A sun tracker's controller must know which half-turn its head is in, and find one sharp origin. Design the piece that a slotted light sensor reads. It stays still while the sensor circles it at up to 3 degrees/s.

Datum: the gear's output face, with angles anticlockwise from its first screw, seen from above.

- It is clamped between that face and a hub 2 mm below it, by six M5 screws on a 40 mm circle. A 14 mm pilot and a 4 mm dowel, at radius 20 and 30 degrees, pass through. The head's weight and the drive's torque, up to 34 Nm, go through the clamped disc to the hub.
- The sensor's slot is 5 mm high, centred 1 mm below the face. The sensor's body begins at 29 mm radius, and the slot ends at 36.5 mm.
- The beam must be free from 0 to 180 degrees and dark from 180 to 360. The head turns 180 degrees each way from the origin at 0, and the controller's stored step count tells the two ends apart.

Dry, greasy air, -40 to +65 degrees C. 300 a year.

The sensor needs a thin, opaque edge in the right place, and the clamped disc must pass on the drive's torque. With a friction of 0.1 at the screws' 20 mm radius, 34 Nm takes 17 kN, or 2.8 kN a screw, which an M5 gives at 3 Nm. Laser-cut 304 sheet bears that and gives the edge with no tool. It is 2 mm thick, which fills the gap under the gear and leaves 1.5 mm above and below in the sensor's slot.

The plan is a 53 mm disc with a half-circle vane of 35 mm radius. The disc clears the sensor's body by 2.5 mm, and the vane enters the slot by 6 mm, stopping 1.5 mm short of its end. One straight edge of the vane is the origin. The other, half a turn away, marks both ends of the range.

The bore is 14.3 mm, the screw holes 5.5 mm and the dowel hole 4.3 mm, so the pilot and dowel pass freely and still align the gear and hub. The inner corners have a 1 mm radius. Tumbling takes off the burr.

The disc also fits upside down, since its holes are symmetrical about the line through the dowel, and that puts the origin 120 degrees out. So the vane's upper side, which must face the gear, bears the word UP, 4 mm high. The cutting laser engraves it 0.2 mm deep, outside the clamped disc, and the 1.8 mm of steel under it keeps the vane opaque.

The part in CadQuery (millimetres):

```python
"""Azimuth flag, drawn upward from its underside on the hub; the gear's output face is at z = 2. One edge of the vane is the origin. The other, half a turn away, marks the limit at both ends of the range; the stored count tells which end."""

import math
import cadquery as cq

CLEAR = {2: 2.4, 2.5: 2.9, 3: 3.4, 4: 4.5, 5: 5.5, 6: 6.6, 8: 9}


def polar(radius, angle):
    return radius * math.cos(math.radians(angle)), radius * math.sin(math.radians(angle))


def ring(diameter, count, start=0):
    return [polar(diameter / 2, start + k * 360 / count) for k in range(count)]


OUTPUT_PILOT_D = 14
OUTPUT_SCREWS = ring(40, 6)
OUTPUT_DOWEL = polar(20, 30)
OUTPUT_DOWEL_D = 4
FLAG_T = 2
FLAG_D = 53
FINGER_R = 35
PANEL_PLAY = 0.3
UP_FROM, UP_DEPTH = -33, 0.2  # the word UP: its foot, on the vane's middle line, and its engraved depth
UP_STROKES = [(-3.5, 0, 0.6, 4), (-1.1, 0, 0.6, 4), (-3.5, 0, 3, 0.6),  # U: left, foot, width, height
              (0.5, 0, 0.6, 4), (0.5, 3.4, 3, 0.6), (0.5, 1.6, 3, 0.6), (2.9, 1.6, 0.6, 2.4)]  # P

# the disc above the x axis, the vane below it
disc = (
    cq.Workplane("XY")
    .moveTo(-FINGER_R, 0)
    .threePointArc((0, -FINGER_R), (FINGER_R, 0))
    .lineTo(FLAG_D / 2, 0)
    .threePointArc((0, FLAG_D / 2), (-FLAG_D / 2, 0))
    .close()
    .extrude(FLAG_T)
    .edges("|Z")
    .filter(lambda e: abs(e.Center().x) < FINGER_R - FLAG_T)  # the inner corners, where vane meets disc
    .fillet(FLAG_T / 2)
)

holes = (
    cq.Workplane("XY")
    .circle((OUTPUT_PILOT_D + PANEL_PLAY) / 2)
    .pushPoints(OUTPUT_SCREWS)
    .circle(CLEAR[5] / 2)
    .pushPoints([OUTPUT_DOWEL])
    .circle((OUTPUT_DOWEL_D + PANEL_PLAY) / 2)
    .extrude(FLAG_T)
)

# upside down, the disc would fit too
word = cq.Workplane("XY")
for x, y, width, height in UP_STROKES:
    word = word.union(
        cq.Workplane("XY")
        .box(width, height, UP_DEPTH, centered=False)
        .translate((x, UP_FROM + y, FLAG_T - UP_DEPTH))
    )

result = disc.cut(holes).cut(word)
```
